- Turns the drive of a tiny solar motor through a right angle, then passes it on to the next gear.
- Runs loose on a fixed 1.5 mm steel pin at 2,400 rpm. z is along that pin.
- Motor pinion: 8 teeth, 5.2 mm over the tips, 2.6 mm at the roots. Its axis crosses the pin squarely at z 0.3, and it lies 5.1 to 8.2 mm out from the pin. Step-down here: 3.75.
- Next gear: 31 teeth, module 0.5, 20°, 9.95 mm away, z −1.9 to −0.3. Step-down there: 31:8.
- That gear's axle, up to 2.9 mm thick, passes the whole height.
- End stops: a bracket at z 4.5 and another gear's collar at z −2.7.
- Torque is below 0.3 mN m, so friction matters more than strength.
- 100,000 a year.

At this torque a tooth carries little more than a tenth of a newton. What counts is low friction and a shape that moulds cleanly, so the wheel is acetal, with its own 8-tooth pinion in one piece.

The 30 crown teeth stand on a 1 mm disc and point toward the motor pinion. They occupy a ring from 13.8 to 15.8 mm, inside the pinion's length. Their tips at z 1.85 stay 0.25 mm off the pinion's roots, and the disc at z 3.1 stays 0.2 mm off its tips. At the root they widen from 0.85 mm inside to 1.5 mm at the rim, because a face gear's flanks lean more toward the rim. The rim passes the neighbouring axle with about 0.6 mm to spare.

The small pinion reaches down to z −2.6 and a collar up to z 4.4, which leaves 0.1 mm at each end stop. The disc's back runs only 0.4 mm from the bracket, so the mould is gated on the rim instead.

CAD program (FreeCAD, mm):

```python
"""Crown wheel."""

import math
import FreeCAD as App
import Part
from FreeCAD import Vector

EDGE = 0.4  # makes the disc oversize at first; disc and teeth are then trimmed to one rim
MODULE, PRESSURE_ANGLE = 0.5, 20
SHIFT = 0.4
PINION_ADDENDUM, DEDENDUM = 0.9, 1.5  # in modules: deep teeth stay in mesh, and off the roots, through the bearings' play
PINION_TEETH = 8
CROWN_TEETH = 30
LAY_D = 1.5
GEAR_PLAY, THRUST = 0.1, 0.1  # bore play, and end play to each neighbour
COLLAR_WIDE = 0.8
CROWN_PINION, CROWN_TIPS, CROWN_DISC = -2.6, 1.85, (3.1, 4.1)
CROWN_D, CROWN_INNER_D = 15.8, 13.8
CROWN_INNER_TOOTH, CROWN_OUTER_TOOTH = (0.2, 0.85), (0.2, 1.5)  # widths at tip and root: a face gear's flanks lean more toward its rim
BRACKET_BACK = 4.5


def polar(radius, angle):
    return Vector(radius * math.cos(math.radians(angle)), radius * math.sin(math.radians(angle)), 0)


def post(d, z0, z1):
    """A round post of diameter d from height z0 up to z1."""
    return Part.makeCylinder(d / 2, z1 - z0, Vector(0, 0, z0))


def gear_outline(teeth, shift):
    """Involute teeth, with one centred on +x."""
    alpha, pitch = math.radians(PRESSURE_ANGLE), MODULE * teeth / 2
    base, root = pitch * math.cos(alpha), pitch + MODULE * (shift - DEDENDUM)
    tip = pitch + MODULE * (shift + PINION_ADDENDUM)
    thick = MODULE * (math.pi / 2 + 2 * shift * math.tan(alpha))

    def half_angle(radius):
        roll = math.acos(min(base / radius, 1))
        return math.degrees(thick / (2 * pitch) + math.tan(alpha) - alpha - math.tan(roll) + roll)

    start = max(base, root)
    radii = [start, (start + tip) / 2, tip]
    edges = []
    for k in range(teeth):
        at, following = 360 * k / teeth, 360 * (k + 1) / teeth
        up, down = ([polar(r, at + way * half_angle(r)) for r in radii] for way in (-1, 1))
        edges += [Part.Arc(*up).toShape(), Part.Arc(up[-1], polar(tip, at), down[-1]).toShape(), Part.Arc(*down[::-1]).toShape()]
        gap = [polar(root, at + half_angle(root)), polar(root, (at + following) / 2), polar(root, following - half_angle(root))]
        if root < base:
            edges.append(Part.LineSegment(down[0], gap[0]).toShape())
        edges.append(Part.Arc(*gap).toShape())
        if root < base:
            edges.append(Part.LineSegment(gap[-1], polar(base, following - half_angle(base))).toShape())
    return Part.Face(Part.Wire(edges))


collar_end = BRACKET_BACK - THRUST

sections = []
for radius, (land, root) in ((CROWN_INNER_D / 2, CROWN_INNER_TOOTH), (CROWN_D / 2, CROWN_OUTER_TOOTH)):
    corners = [
        Vector(radius, -land / 2, CROWN_TIPS),
        Vector(radius, land / 2, CROWN_TIPS),
        Vector(radius, root / 2, CROWN_DISC[0]),
        Vector(radius, -root / 2, CROWN_DISC[0]),
    ]
    sections.append(Part.makePolygon(corners + corners[:1]))
tooth = Part.makeLoft(sections, True, True)
teeth = [tooth.rotated(Vector(0, 0, 0), Vector(0, 0, 1), 360 * k / CROWN_TEETH) for k in range(CROWN_TEETH)]

crown = post(CROWN_D + 4 * EDGE, *CROWN_DISC).multiFuse(teeth).removeSplitter()
crown = crown.common(post(CROWN_D - THRUST / 5, CROWN_TIPS, CROWN_DISC[1]))

pinion = gear_outline(PINION_TEETH, SHIFT).translated(Vector(0, 0, CROWN_PINION))
pinion = pinion.extrude(Vector(0, 0, CROWN_DISC[0] - CROWN_PINION))
collar = post(LAY_D + 2 * COLLAR_WIDE, CROWN_DISC[1], collar_end)
crown = crown.multiFuse([pinion, collar]).removeSplitter()

# A hole with a lead-in at its mouth.
bore_d = LAY_D + GEAR_PLAY
crown = crown.cut(post(bore_d, CROWN_PINION, collar_end))
crown = crown.cut(Part.makeCone(bore_d / 2 + THRUST, bore_d / 2, THRUST, Vector(0, 0, CROWN_PINION)))

result = crown.removeSplitter()
Part.show(result)
```
